Hands and glassware must not touch the heater at the rear of our shaking water bath, yet the water there has to mix freely with the rest. Design the guard. Users take it out by hand, without tools, to wipe behind it.

Distances are forward from the tank's rear wall, heights from its floor, in mm.
- Tank: side walls 112 either side of the centreline; water 136 deep.
- Heater and float switch: reach 72.5 forward.
- Rack: comes back to 101, and down to a height of 32.
- Studs: two M4, 12 tall, 90 forward and 60 either side of the centreline. Each has a weld collar 5.5 across and 0.8 high. Knurled nuts go on them.
- Push bar: along the right wall, over the guard's place; underside at 159.

At worst the full load of vessels, 25 N, leans on the guard. The water reaches 80 °C; cleaning is with 70% ethanol. 300 a year.

The guard has to be a sieve that lifts out under the push bar. I make it from 1.5 mm stainless steel 304, laser-cut and folded, with no welds.

Height decides whether it comes out. It must rise 12 mm to clear its studs, and at 145 mm tall it then reaches 157 mm, 2 mm below the push bar. It still stands 9 mm above the water.

The front wall's rear face is 78 mm from the tank's rear, 5.5 mm clear of the float switch. Two side wings run back to within 0.5 mm of the rear wall. If vessels lean on the guard, the wings meet that wall and stop it tipping. The width of 220 mm leaves 2 mm a side.

Water passes through 84 upright slots, 3 × 28 mm, in four rows from 9.5 to 139.5 mm high. They are too narrow for a finger or a test tube.

A foot 22 mm deep carries two 6.3 mm holes, which drop over the studs' collars so that the foot lies flat.

The part in build123d (millimetres):

```python
"""Guard.

y = 0 is the rear face of the front wall, 78 mm forward of the tank's rear wall, and y points to the rear;
z = 0 is the tank's floor. TANK_Y, GUARD_Y and the studs' y are measured rearward from the cabinet's front.
"""

from build123d import *

HEAVY = 1.5
PLATE = 3
TANK_W = 224
TANK_L = 328
TANK_Y = 214
GUARD_Y, GUARD_H, GUARD_STUDS = 300, 145, [(-60, 288), (60, 288)]  # it lifts off its studs under the push bar
SLOT_W, SLOT_L, SLOT_PITCH, SLOT_ROW, SLOTS = 3, 28, 10, 34, 21
UP = (0, 0, 1)


def fold(plane, points, t, start, end, radius=None):
    """Adds a bent strip: one face follows the points, the metal lies to their left, the bends are one thickness inside."""
    r, near = radius or t, [Vector(point) for point in points]
    lefts = [Vector(UP).cross(b - a).normalized() for a, b in zip(near, near[1:])]
    corners = list(zip(near, lefts[:1] + lefts, lefts + lefts[-1:]))
    far = [point + (before + after) * t / (1 + before.dot(after)) for point, before, after in corners]
    with BuildSketch(plane.offset(start)) as strip:
        Polygon(*near, *far[::-1], align=None)
        for (point, before, after), opposite in zip(corners[1:-1], far[1:]):
            outside, inside = (point, opposite) if before.cross(after).Z > 0 else (opposite, point)
            fillet(strip.vertices().sort_by_distance(inside)[0], r)
            fillet(strip.vertices().sort_by_distance(outside)[0], r + t)
    extrude(strip.sketch, amount=end - start)


def bore(plane, points, d, depth=PLATE):
    """Cuts round holes to that depth on both sides of the plane."""
    with Locations(plane), Locations(*points):
        Cylinder(d / 2, 2 * depth, mode=Mode.SUBTRACT)


x, wing = TANK_W / 2 - 2, TANK_Y + TANK_L / 2 - GUARD_Y - 0.5
with BuildPart() as guard:  # keeps vessels and hands off the heater
    fold(Plane.YZ, [(-22, 0), (0, 0), (0, GUARD_H)], HEAVY, 2 * HEAVY - x, x - 2 * HEAVY)
    fold(Plane.XY, [(-x, wing), (-x, -HEAVY), (x, -HEAVY), (x, wing)], HEAVY, 2 * HEAVY, GUARD_H)  # braced on the rear wall
    with BuildSketch(Plane.XZ), Locations((0, GUARD_H / 2 + 2)), GridLocations(SLOT_PITCH, SLOT_ROW, SLOTS, 4):
        SlotOverall(SLOT_L, SLOT_W, rotation=90)
    extrude(amount=HEAVY, mode=Mode.SUBTRACT)
    bore(Plane.XY, [(x, y - GUARD_Y) for x, y in GUARD_STUDS], 6.3)

result = guard.part
```
